A robot joint has a turning seam that must keep out splashes. A flat plastic ring rubs on the joint's housing, and something soft has to press it there. That soft part sits between the next link's end face and the plastic ring, and turns with them. Take the end face as datum: it is flat from 105 to 113 mm across. The plastic ring is 113 mm outside, 104.6 mm inside, and its near side lies 1.3 mm from the datum. That gap varies by a few tenths from joint to joint. A spigot of 103.9 mm passes through the middle, and a rubber band closes the outside at 113 mm. The pressure should be light, since the joint's motor has to overcome the rubbing. 600 a year.

The gap varies and the pressure must stay light, which suits a soft foam better than solid rubber or a metal spring. It is closed-cell EPDM foam, which also closes the gap to splashes all round; an open-cell foam would soak them up.

The ring is 2 mm thick when free and is squeezed to 1.3 mm, about a third. That leaves 0.7 mm of travel, so it still presses if the gap turns out a few tenths wider.

Its outside is 113 mm and its inside 104.6 mm, the same as the plastic ring, so it backs that ring over its full width. Inside, 0.35 mm is left to the spigot on each side, enough to slip it on without dragging.

It is a flat shape, cut by laser from sheet, with no tool to pay for at 600 a year.

The part in build123d (millimetres):

```python
"""Large foam ring."""

import functools
import math
from collections import namedtuple
from build123d import *

PITCH = {2: 0.4, 2.5: 0.45, 3: 0.5, 4: 0.7, 5: 0.8, 6: 1, 8: 1.25, 10: 1.5, 12: 1.75}
WRIST_PITCH = 99.7
BAND_WALL = 1.5
BOARD = 1.6
PLUG_GAP = 2  # between the encoder rings and the board, for the readers


class Large:
    """J1 to J3. z runs from the seam at the output to the cap; the neck points along +x."""
    name = "Large"
    body, neck, axis, reach, blend = 118, 116, 63.4, 74.4, 8
    rim, cap_top, cap_crown, cap_edge, cap_wall, cap_bead = 102, 132, 113, 10, 2.4, 5
    cap_slope, cap_angles, scallop = 4, (48, 126, -126, -48), 8
    band, slide = 14, 2.5
    foam, slide_ring = (2, 1.3), 1.5  # the foam ring, free and fitted, presses the slide ring onto the housing
    socket, socket_depth, socket_play, throat = 104, 12, 0.08, 100
    radial, radial_count = (4, 12), 10  # under the band
    web, dish, pilot, out_circle, out_screw, out_count = 6, 86, 32, 48, (8, 16), 8  # output flange
    gear, race, spline, gear_flange, gear_back = 107, 86, 66, 22, 34  # strain wave gear of size 25
    gear_circle, gear_screw, gear_count, wave_width, gear_pilot = 96, (5, 25), 10, 13, 80
    plate, bearing, bearing_name, ring, seal = 5, (25, 37, 7), "6805", 1.9, (32, 4)
    stator, stack, winding, rotor = (85, 53), (51, 69), 4, (52, 28)
    floor, register, room, rear_plate, rear_seat = 76, 82, 110, 106, 71.5
    preload_strip, preload_waves, preload_force = 0.45, 4, 195  # the bearings' wave spring holds the rotor against the wave generator's thrust
    shaft_end, shaft_bore, shaft_top, flat, tube = 22, 19, 98, 0.4, (17, 2)
    inner_seal = 21, 29, 4  # in the output flange, on the rotor shaft's nose: bore, outside, width
    star, star_root, star_at, star_thick, spoke, spokes = 56, 38, 84, 2, 3.5, 12
    clutch = 36, 0.8, 1.7, 1.3  # disc spring: across, thick, free, fitted; 380 N
    washer, land = 2, 2  # the star wheel slips between two such lands at 1.6 N m if oily (friction 0.12) and 2.7 if dry (0.2): 162 to 270 N m at the joint
    pin, pin_circle, brake_angle, coil, brake_foot, brake_screw = 4, 50, 180, 12, (37, 19, 2), (3, 8)
    encoder, inner_encoder = 36, 25
    spacer, spacer_flats, spacer_circle, spacer_length = 3, 5.5, 96, (25, 15)
    board, board_hole, lead_hole, lead_angle = 104, 16, (36, 7), 90
    window = (45, 22, 55, 94)  # the harness's way from the neck: inner x, width, from z, to z
    core, riser, bus_at = 2.1, 48.5, (22.5, 36)  # the bus's cores, where leads rise past the board, and where its two plugs stand
    bus_plug, motor_plug, brake_plug = (8, 16, 13), (8, 13, 12), (5, 7, 7)
    wire, bus_amps, power_pin = 2, 15, (1.5, 4.2)  # the motor's leads, and the pins' holes and pitch
    rated, peak, gear_grams, stator_grams, rotor_grams = 108, 150, (680, 430, 170), 440, 150
    gear_name = "strain wave reducer size 25, ratio 101, hollow, with crossed roller bearing"
    motor_name = "frameless servo motor 85 x 18, three-phase 48 V, 1.6 N m rated, 4.5 N m peak"
    brake_name = "pin brake solenoid 12 V 3 W, spring applied, 1.6 N m at the star wheel"


class Small:
    """J4 to J6."""
    name = "Small"
    body, neck, axis, reach, blend = 76, 75, 52, WRIST_PITCH - 52, 5
    rim, cap_top, cap_crown, cap_edge, cap_wall, cap_bead = 76.5, 107, 73, 7, 2, 3.5
    cap_slope, cap_angles, scallop = 0, (60, 180, -60), 6.5
    band, slide = 9, 1
    foam, slide_ring = (1.5, 1), 0.5
    socket, socket_depth, socket_play, throat = 66, 8, 0.06, 62
    radial, radial_count = (2.5, 8), 8  # under the band
    web, dish, pilot, out_circle, out_screw, out_count = 3.5, 54, 23, 33, (4, 10), 8  # output flange
    gear, race, spline, gear_flange, gear_back = 69, 54, 40, 16, 24  # strain wave gear of size 14
    gear_circle, gear_screw, gear_count, wave_width, gear_pilot = 61, (3, 18), 8, 9, 52
    plate, bearing, bearing_name, ring, seal = 4, (17, 26, 5), "6803", 1.45, (23, 3)
    stator, stack, winding, rotor = (50, 31), (38, 52), 3.5, (30, 19.5)
    floor, register, room, rear_plate, rear_seat = 58, 47, 69, 66, 54.5
    preload_strip, preload_waves, preload_force = 0.4, 3, 95
    shaft_end, shaft_bore, shaft_top, flat, tube = 15, 12, 74, 0.4, (10, 1.5)
    inner_seal = 14, 20, 3
    star, star_root, star_at, star_thick, spoke, spokes = 35, 26, 64, 1.5, 2.5, 10
    clutch = 24, 0.5, 1, 0.8  # 104 N
    washer, land = 1.5, 1.5  # 0.29 to 0.49 N m: 30 to 49 N m at the joint
    pin, pin_circle, brake_angle, coil, brake_foot, brake_screw = 3, 32, 120, 8, (25, 13, 1.5), (2, 5)
    encoder, inner_encoder = 23, 16.5
    spacer, spacer_flats, spacer_circle, spacer_length = 2.5, 4.5, 59, (20, 15)
    board, board_hole, lead_hole, lead_angle = 66, 9, (21, 4), -120
    window = (27, 14, 45, 72)
    core, riser, bus_at = 1.8, 30, (18.5, 20.5)
    bus_plug, motor_plug, brake_plug = (6, 12, 12), (6, 10, 9), (4, 6, 6)
    wire, bus_amps, power_pin = 1.2, 13, (1.3, 3.3)
    rated, peak, gear_grams, stator_grams, rotor_grams = 11, 28, (210, 110, 45), 120, 40
    gear_name = "strain wave reducer size 14, ratio 101, hollow, with crossed roller bearing"
    motor_name = "frameless servo motor 50 x 14, three-phase 48 V, 0.4 N m rated, 1.1 N m peak"
    brake_name = "pin brake solenoid 12 V 2 W, spring applied, 0.29 N m at the star wheel"


class ElbowNeck(Large):
    """The elbow's narrower neck, which takes the forearm."""
    name = "Elbow"
    neck, reach = 95, 77
    socket, throat, dish = 83, 79, 65


RING_LIP = 1.5
for s in (Large, Small, ElbowNeck):
    s.groove, s.groove_length, s.nose = s.neck - 2 * BAND_WALL, s.band - s.slide, s.foam[1] + s.slide_ring
    s.band_bore = round(s.groove * 0.978, 1)  # the band is stretched into its groove
    s.gear_face, s.gear_seat = s.slide + 0.5, s.gear_back + s.plate
    s.plate_top = s.floor + s.plate
    s.board_at = s.plate_top + s.spacer_length[0]
    s.cap_seat = s.board_at + BOARD + s.spacer_length[1]
    s.ring_top, s.shaft_tip = s.board_at - PLUG_GAP, s.gear_back - 0.5 - s.wave_width
    s.tube_end, s.clutch_seat, s.bend = s.ring_top - RING_LIP, s.star_at - s.washer, 3 * s.core + 0.5
    s.pilot_top = s.shaft_tip - 1.5
    s.seal_floor = s.pilot_top - s.inner_seal[2]
    s.shaft_nose, s.spring_seat = s.seal_floor + 1, s.star_at + s.star_thick + s.washer
Bore = namedtuple("Bore", "at d depth tap sink ream blind", defaults=(0, 0, False, False))  # it runs along -z of at


def drill_depth(hole):
    """How far the drill's full diameter goes."""
    if not hole.blind:
        return hole.depth
    return hole.depth + (2.5 * PITCH[hole.tap] if hole.tap else 0.5 if hole.ream else 0)


def chamfered(points):
    """The corners (r, z) of a profile, with those that are given as (r, z, chamfer) broken."""
    out = []
    for k, (r, z, *size) in enumerate(points):
        for other in (points[k - 1], points[(k + 1) % len(points)]) if size else ():
            far = math.hypot(other[0] - r, other[1] - z)
            out.append((r + (other[0] - r) * size[0] / far, z + (other[1] - z) * size[0] / far))
        out += [] if size else [(r, z)]
    return [p for k, p in enumerate(out) if math.dist(p, out[k - 1]) > 1e-6]


def profile(points):
    """A half section in the XZ plane, to be revolved about Z."""
    with BuildSketch(Plane.XZ) as sketch:
        with BuildLine():
            Polyline(*chamfered(points), close=True)
        make_face()
    return sketch.sketch


def ring(outside, inside, z0, z1):
    return [(inside / 2, z0), (outside / 2, z0), (outside / 2, z1), (inside / 2, z1)]


@functools.cache
def cutter(d, depth, tap, sink, ream, blind):
    """What a drill, with its tap, reamer or countersink, takes away."""
    r, end = (tap or d) / 2, drill_depth(Bore(None, d, depth, tap, sink, ream, blind))
    core = (d - 0.2 * ream) / 2
    mouth = [(sink / 2, 1), (sink / 2, 0), (r, r - sink / 2)] if sink else [(r, 1 - blind)]
    tip = [(core, -depth), (core, -end), (0, -end - core * math.tan(math.radians(31)))] if blind else [(0, -depth)]
    wire = Wire.make_polygon([(x, 0, z) for x, z in chamfered([(0, mouth[0][1]), *mouth, (r, -depth), *tip])])
    return Solid.revolve(Face(wire), 360, Axis.Z)


def drill(holes):
    for hole in holes:
        add(cutter(*hole[1:]).moved(hole.at), clean=False, mode=Mode.SUBTRACT)


s = Large
points = ring(s.groove, s.socket + 0.6, 0, s.foam[0])
holes = ()

with BuildPart() as part:
    revolve(profile(points), Axis.Z)
    if holes:
        drill(holes)

result = part.part
```
